- Front of a crumb drawer in a food machine. It also closes the gap between the machine's two base arms, behind which folding arms move.
- Datum: centre plane x = 0; y = 0 at the noses of the arms, rearward positive; z = 0 at the counter.
- The arms' inner faces are at x ±128: 3 mm frame plates, which begin at y 2 and rise to z 114 from y 45. The arms' noses are 100 high and step up at y 52.
- Start buttons 31 mm across stand on the noses at x ±157, y 26.
- The drawer's front wall, 1 mm stainless sheet, has its outer face at y -8.5, x ±124.5, z 23 to 48.5. The guard is fixed to it permanently.
- A travelling carriage comes forward to y 58, above z 104. Between its racks the folding arms come forward to y 75, at z 110.
- Pulled by hand; rice, water and daily wiping.
- Yearly need: 800.

The guard must cover a 256 mm gap, survive washing and join a thin stainless wall. Brushed 304 sheet of 1.5 mm does that with one bend, and can be spot-welded to the drawer. Three welds at z 38 fall on the drawer's front wall. Alone they would leave the lap, 249 x 25.5 mm, open to rice and water that no cloth reaches, so its edges are sealed all round with food-grade silicone after welding.

The face is 286 mm wide, so it laps each arm by 15 mm, and narrows to 260 mm above z 83, where it still laps each by 2 mm. It starts 16 mm above the counter, so it slides clear of it.

At z 118 the sheet turns back over a 6 mm inner radius and runs to y 47. This lip covers the front of the gap from above, stiffens the upper edge and gives the hand a rounded front. It stops 5 mm before the arms' step and 11 mm short of the carriage, and passes 2.5 mm over the frame plates. Its rear edge has a notch 112 mm wide. The lip does not keep hands from what moves behind it: the folding arms are 28 mm behind its edge, 48 mm in the notch, and the 11 mm at the carriage is less than the 25 mm that spares a finger. The machine's control must therefore let carriage and arms move only while both start buttons are held down. That alone does not save the thumbs: the lip's rear corner is 34 mm from the middle of a start button, so the thumb of the hand that holds the button reaches the gap at the carriage. The control must also limit the current of the carriage's motor, so that the carriage pushes with 50 N at the most; this must be measured at the lip before anyone works with the machine. The edges are dressed by hand, because people grip here. Dressing alone would leave the lip's two rear corners and the two at the notch's mouth square, so these are rounded to 3 mm in the blank.

The model, in OpenSCAD:

```openscad
/* Guard. */

$fn = 96;
eps = 0.01;

NOSE_Y = 52;
GUARD_X = 143;
GUARD_Y = -10;
GUARD_Z = [16, 118];
GUARD_SHOULDER = 83;
SPOT_WELDS = [for (x = [-70, 0, 70]) [x, 38]];
FRAME_X = 128;

welded = true;

t = 1.5;
top = GUARD_Z[1];
narrow = FRAME_X + 2;
bend = 6;  // inside radius of the fold
rear = NOSE_Y - 5;

// Rounds outer corners to r_out and inner corners to r_in.
module rounded(r_out, r_in) {
    offset(r = r_out) offset(delta = -r_out)
        offset(r = -r_in) offset(delta = r_in)
            children();
}

// The area under the fold in (y, z), inset from the sheet's outer face.
module under_fold(inset, over = 0) {
    y0 = GUARD_Y + inset;
    z0 = top - 20 - over;
    y1 = rear + 1 + over;
    hull() {
        translate([GUARD_Y + bend + t, top - bend - t])
            circle(r = bend + t - inset);
        polygon([[y0, z0], [y1, z0], [y1, top - inset]]);
    }
}

module folded_sheet() {
    rotate([90, 0, 90])
        linear_extrude(height = 2 * narrow + 2, center = true)
            difference() {
                under_fold(0);
                under_fold(t, 1);
            }
}

// Plan of the lip, with its notch; the front end runs past the sheet.
module lip_plan() {
    rounded(3, 4)
        difference() {
            translate([-narrow, GUARD_Y - 10])
                square([2 * narrow, rear - GUARD_Y + 10]);
            translate([-56, 27])
                square([112, 43]);
        }
}

// The front in (x, z); its upper end laps into the folded sheet.
module front_outline() {
    rounded(3, 2)
        union() {
            translate([-GUARD_X, GUARD_Z[0]])
                square([2 * GUARD_X, GUARD_SHOULDER - GUARD_Z[0]]);
            translate([-narrow, GUARD_Z[0] + 10])
                square([2 * narrow, top - 10 - GUARD_Z[0] - 10]);
        }
}

difference() {
    union() {
        // the lip's rear corners and the notch's mouth are rounded, where people grip
        intersection() {
            folded_sheet();
            translate([0, 0, top - 21])
                linear_extrude(height = 22)
                    lip_plan();
        }
        translate([0, GUARD_Y + t, 0])
            rotate([90, 0, 0])
                linear_extrude(height = t)
                    front_outline();
    }
    // the electrodes' marks; the lap's edges are sealed with silicone after welding
    if (welded)
        for (p = SPOT_WELDS)
            translate([p[0], GUARD_Y - eps, p[1]])
                rotate([-90, 0, 0])
                    cylinder(d = 5, h = 0.2 + eps);
}
```
